This is the dry tub for a pool cleaner's battery and drive, sealed against 3 m of water. Datum: the middle of the opening's rear edge; x forward, y left, depths below the joint with the cover. The opening is 101 x 214 mm, with 14 cover screws of 3.5 mm, 8 to 9 mm outside it. A cross shaft at x 68.5, depth 72.8, leaves both sides through 8 x 16 x 5 bearings, starting at y ±108, and 8 x 18 x 5 seals outside them. Its gear is 28 mm across from y -79 to -87, with an 18 mm hub on to y -96. The battery, 60 x 169 mm, stands at depth 110 on M4 screws at (22, 14) and (41.5, 14); the motor's bracket uses (24, -90) and (46, -90). A motor, 37 mm across and 36 mm at its tail, lies at x 80.7, depth 49.8, its tail from y -31 to 19. The chassis has bosses, 8.2 mm across, for 3.9 mm screws at (4, ±138), depth 20, and (90, ±138), depth 6. Its floor lies at depth 120.5 and, from x 83 on, at depth 91, rising forward at 45 degrees. 30,000 a year.

A deep tub with one joint keeps the leak paths few: the cover's gasket and two shaft seals. Flame-retardant PC-ABS suits a battery's housing, and it is injection moulded.

The walls are 3 mm. Against 29 kPa the rear wall has ribs outside, about 8 mm high and 34 mm or less apart; at mid-height they make it about nine times as stiff as the bare wall. The front lower corner is cut at 45 degrees to follow the chassis.

A flange 13 mm wide holds the screws and a groove 3.5 mm wide and 2.5 mm deep for the gasket. The seats for bearings and seals are cored by slides, then milled to 15.95 and 17.95 mm, because a press fit of 0.05 mm is more than the moulding can promise.

Four bosses for M4 inserts rise from the floor. Cradles hold the shaft's gear until the shaft is in. Of the four mounting wells the right ones are slotted by 1.6 mm, which takes up scatter over the width.

The model, in CadQuery:

```python
"""Motor housing. stock: what the moulding leaves on the diameters of the seats for bearings and seals.

The brief's datum lies at x 26, y 0, z 143; z points up.
"""

import math
import cadquery as cq

WALL = 2.5
DRAFT = 0.6
TAPER = 1
ROOT_R = 0.6  # fillets at the roots of bosses
SIDES = (1, -1)  # left, right
FAR = 300
WHEELBASE, AXLE_RISE = 293, 30.25
REAR_AXLE = (-159.5, 40)
FRONT_AXLE = (REAR_AXLE[0] + WHEELBASE, REAR_AXLE[1] + AXLE_RISE)
AXLE_SPAN = math.dist(FRONT_AXLE, REAR_AXLE)
AXLE_SLOPE = math.degrees(math.asin(AXLE_RISE / AXLE_SPAN))
MODULE = 2
RING_TEETH = 51
PINION_TEETH = 12
MESH = MODULE * (RING_TEETH - PINION_TEETH) / 2
PINION_ANGLE = 180
MOTOR_ANGLE = 62
SPUR_MODULE = 1
SPUR_TEETH = 26
SPUR_W = 8
SPUR_HUB_D = 18
SPUR_Y = -79


def polar(centre, radius, angle):
    return centre[0] + radius * math.cos(math.radians(angle)), centre[1] + radius * math.sin(math.radians(angle))


CROSS_AXLE = polar(FRONT_AXLE, MESH, PINION_ANGLE)
MOTOR_AXLE = polar(CROSS_AXLE, SPUR_MODULE * SPUR_TEETH, MOTOR_ANGLE)
HOOD_R = 59
EAR_R = 28.5
STEP = 57
BOSS_H = 14
HOUSING_LUGS = [(30, 138), (116, 138)]
HOUSING_X, HOUSING_Y, HOUSING_Z, HOUSING_WALL, HOUSING_FLANGE, FLANGE_T = (26, 127), 107, (25, 143), 3, 13, 4.5
GROOVE, GROOVE_DEPTH, FLANGE_SCREW_OUT = (1.5, 5), 2.5, 9
FLANGE_SCREWS = [
    (x, side * y)
    for side in SIDES
    for x, y in [
        (HOUSING_X[0] - FLANGE_SCREW_OUT, 34),
        (HOUSING_X[0] - FLANGE_SCREW_OUT, 96),
        (HOUSING_X[1] + FLANGE_SCREW_OUT, 34),
        (HOUSING_X[1] + FLANGE_SCREW_OUT, 96),
        (46, HOUSING_Y + FLANGE_SCREW_OUT),
        (76, HOUSING_Y + FLANGE_SCREW_OUT),
        (122, HOUSING_Y + FLANGE_SCREW_OUT - 1),
    ]
]
LUG_SLOT = 1.6  # takes up the scatter of two mouldings over the robot's width
WALL_RIBS = (17, 51, 80)
END_RIB_X = 62
RIB_H = 8
BEARING_D = 16
BEARING_W = 5
BEARING_Y = 108
SEAL_D = 18
SEAL_W = 5
SADDLE_Y = 8
FOOT_Z = 33
BRACKET_SCREWS = (50, 72)
BRACKET_SCREW_Y = -90
GEARMOTOR_CAN_D = 36
CELL_PITCH = 19.6
PACK_AT = (57.7, 14)
PROTECTION_SCREW_X = 24
MIDDLE = 3.5
LARGE = 3.9


def lean(depth, draft=DRAFT):
    return abs(depth) * math.tan(math.radians(draft))


def about(middle, size):
    return middle - size / 2, middle + size / 2


def stack(levels, x, y, radius=0):
    """A solid through a rectangle at several (height, growth)."""
    sections = []
    for height, grow in levels:
        section = cq.Sketch().rect(x[1] - x[0] + 2 * grow, y[1] - y[0] + 2 * grow)
        if radius:
            section = section.vertices().fillet(radius + grow)
        sections.append(section.moved(cq.Location(cq.Vector(sum(x) / 2, sum(y) / 2, height))))
    return cq.Workplane("XY").placeSketch(*sections).loft(ruled=True)


def prism(start, end, x, y, radius=0, draft=DRAFT, grow=0):
    """A rectangle drawn from one height to another; it narrows by the draft on its way."""
    return stack([(start, grow), (end, grow - lean(end - start, draft))], x, y, radius)


def frustum(d, origin, along, draft):
    length = cq.Vector(*along).Length
    seat = cq.Plane(origin=origin, xDir=(1, 0, 0), normal=along)
    if draft:
        solid = cq.Solid.makeCone(d / 2, d / 2 - lean(length, draft), length)
    else:
        solid = cq.Solid.makeCylinder(d / 2, length)
    return cq.Workplane(obj=solid.moved(seat.location))


def cone(d, start, end, at=(0, 0), draft=TAPER):
    """A boss or hole of diameter d at start; it narrows by the draft toward end."""
    return frustum(d, (at[0], at[1], start), (0, 0, end - start), draft)


def peg(d, start, end, at, draft=TAPER):
    """The same about an axis (x, z) along y."""
    return frustum(d, (at[0], start, at[1]), (0, end - start, 0), draft)


def oblong(d, start, end, at, draft=TAPER):
    """The same, slotted across the robot."""
    end_d = d - 2 * lean(end - start, draft)
    return (
        cq.Workplane("XY", origin=(at[0], at[1], start))
        .slot2D(d + LUG_SLOT, d, 90)
        .workplane(offset=end - start)
        .slot2D(end_d + LUG_SLOT, end_d, 90)
        .loft(ruled=True)
    )


def pair(part):
    return part.mirror("XZ", union=True)


def paired(places):
    return [(x, side * y) for side in SIDES for x, y in places]


def sharp_edges(part, sense):
    """Where two faces meet in an outside (1) or inside (-1) corner."""
    solid = part.solids().val()

    def is_sharp(edge):
        faces = edge.ancestors(solid, "Face").Faces()
        middle = edge.positionAt(0.5)
        first, last = faces[0].normalAt(middle), faces[-1].normalAt(middle)
        if first.cross(last).Length < 0.5:
            return False
        return solid.isInside(middle + (first - last) * 0.01) == (sense < 0)

    return part.edges().filter(is_sharp)


def boss(screw, top, foot, at):
    """The boss for a thread-forming screw that enters at top."""
    return cone(2.1 * screw, top, foot, at, -TAPER)


def pilot(screw, top, foot, at):
    """A long core pin tapers."""
    return cone(round(0.83 * screw, 1), top, foot, at, TAPER)


def deck_z(x):
    """The top of the chassis's sloping shelves, on which the bosses for the mounting wells stand."""
    slope = math.radians(AXLE_SLOPE) + math.asin((HOOD_R - EAR_R) / AXLE_SPAN)
    return FRONT_AXLE[1] + HOOD_R / math.cos(slope) + (x - FRONT_AXLE[0]) * math.tan(slope)


def boss_top(x):
    return min(round(deck_z(x) + BOSS_H), 137)


def stepped(part, inward):
    """Cuts off a body's front lower corner, so that it stays inward of the chassis's raised floor by that distance."""
    step = STEP - inward * math.sqrt(2)
    x = 109 - inward
    corner = (
        cq.Workplane("XZ")
        .polyline([(x - lean(50), 0), (FAR, 0), (FAR, FAR - step), (x, x - step)])
        .close()
        .extrude(FAR, both=True)
    )
    return part.cut(corner)


TIES, PROTECTION_SCREWS = ([(side * x, 0) for side in SIDES] for x in (CELL_PITCH / 2, PROTECTION_SCREW_X))
HOUSING = (HOUSING_X, (-HOUSING_Y, HOUSING_Y), 8)
INSERTS = [(PACK_AT[0] + x, PACK_AT[1] + y) for x, y in TIES + PROTECTION_SCREWS] if False else [
    (PACK_AT[0] + x, PACK_AT[1] + y) for x, y in TIES
] + [(x, BRACKET_SCREW_Y) for x in BRACKET_SCREWS]
SEAL_Y, BEARING_SEAT_D, SEAL_SEAT_D = BEARING_Y + BEARING_W + 0.3, BEARING_D - 0.05, SEAL_D - 0.05
SEAT_END = SEAL_Y + SEAL_W


def cradle(axle, r, y, x, drop):
    """A rib from the floor that clears a round part by 0.3; its top lies drop under the axle."""
    rib = prism(axle[1] - drop, HOUSING_Z[0] + 1, x, about(y, 1.4), draft=-DRAFT)
    return stepped(rib, 3).cut(peg(2 * r + 0.6, y - 3, y + 3, axle, 0))


def lug(x, y):
    """A well that is screwed on a boss of the chassis: its body and its room. The front ones pilot on their bosses.
    The right ones are slotted across the robot, so the left front one alone sets the housing sideways."""
    seat, top, bore = boss_top(x), HOUSING_Z[1], 2 * LARGE + 0.7
    well = oblong if y < 0 else cone
    body = well(bore + 3.6, seat, top, (x, y), -TAPER)
    if x == HOUSING_LUGS[-1][0]:
        collar = well(bore + 3.6, seat, seat - 2, (x, y), TAPER)
        body = body.union(collar.cut(well(2.1 * LARGE + 0.25, seat, seat - 2, (x, y), -TAPER)))
    room = well(bore, seat + WALL, top + 1, (x, y), -TAPER)
    return body, room.union(well(LARGE + 0.6, seat - 1, seat + WALL + 1, (x, y), 0))


stock = 0

floor, top = HOUSING_Z
wells = [lug(*at) for at in paired(HOUSING_LUGS)]
under_flange = top - FLANGE_T

housing = stepped(prism(top, floor, *HOUSING, grow=HOUSING_WALL), 2)
housing = housing.union(
    stack([(under_flange - 0.3, 2), (under_flange, HOUSING_FLANGE), (top, HOUSING_FLANGE + lean(FLANGE_T))], *HOUSING)
)
for y in WALL_RIBS:
    for side in SIDES:
        housing = housing.union(
            prism(floor + 1, top - 2, (HOUSING_X[0] - 2 - RIB_H, HOUSING_X[0] + 2), about(side * y, 1.3), draft=-DRAFT)
        )
housing = housing.union(
    pair(prism(floor + 1, top - 2, about(END_RIB_X, 1.3), (HOUSING_Y - 2, HOUSING_Y + 2 + RIB_H), draft=-DRAFT))
)
housing = housing.union(pair(peg(SEAL_D + 6.4, HOUSING_Y, SEAT_END, CROSS_AXLE)))
housing = sharp_edges(housing, -1).fillet(0.8)

for at in FLANGE_SCREWS:
    housing = housing.union(boss(MIDDLE, top - 12, top - 1, at))
for body, _ in wells:
    housing = housing.union(body)
for x, y in HOUSING_LUGS:
    housing = housing.union(pair(prism(top, under_flange + 0.5, about(x, 11), (HOUSING_Y + 7, y))))

# A room's outside corners become the fillets of the walls round it
room = stepped(prism(top, floor + HOUSING_WALL, *HOUSING), 2 + HOUSING_WALL)
room = sharp_edges(room, 1).filter(lambda edge: edge.Center().z < top - 1).fillet(HOUSING_WALL / 2)
housing = housing.cut(room)


def at_root(edge):
    """Where the bosses for the inserts meet the floor, inside and outside."""
    middle = edge.Center()
    return min(abs(middle.z - z) for z in (floor, floor + HOUSING_WALL)) < 0.1 and any(
        math.dist((middle.x, middle.y), at) < 5.2 for at in INSERTS
    )


for at in INSERTS:
    housing = housing.union(cone(10, FOOT_Z, floor + 1, at, -TAPER).union(cone(10, floor + 2, floor - 1.2, at)))
housing = housing.edges().filter(at_root).fillet(ROOT_R)

# Two cradles hold the spur gear until its shaft is in; a saddle catches the gear motor's tail
for rib in (
    cradle(CROSS_AXLE, SPUR_MODULE * (SPUR_TEETH / 2 + 1), SPUR_Y - SPUR_W / 2, about(CROSS_AXLE[0], 23), 10),
    cradle(CROSS_AXLE, SPUR_HUB_D / 2, SPUR_Y - SPUR_W - 2.3, about(CROSS_AXLE[0], 23), 6),
    cradle(MOTOR_AXLE, GEARMOTOR_CAN_D / 2, SADDLE_Y, (MOTOR_AXLE[0] - 6, HOUSING_X[1] + 0.5), 8),
):
    housing = housing.union(rib)

groove = (
    prism(top + 1, top - GROOVE_DEPTH, *HOUSING, draft=0, grow=GROOVE[1])
    .cut(prism(top + 2, top - 4, *HOUSING, draft=0, grow=GROOVE[0]))
    .faces("<Z")
    .edges()
    .fillet(0.5)
)
bore = peg(SEAL_D + 1, SEAT_END, SEAT_END - 0.6, CROSS_AXLE, 45)
for d, y in ((SEAL_SEAT_D - stock, SEAL_Y), (BEARING_SEAT_D - stock, BEARING_Y), (12.5, HOUSING_Y - 3)):
    bore = bore.union(peg(d, y, SEAT_END, CROSS_AXLE, 0))
housing = housing.cut(groove).cut(pair(bore))
for _, room in wells:
    housing = housing.cut(room)
for at in FLANGE_SCREWS:
    housing = housing.cut(pilot(MIDDLE, top, top - 12, at))
for at in INSERTS:
    housing = housing.cut(cone(4.95, FOOT_Z, FOOT_Z - 6.8, at, 0))

result = housing
```
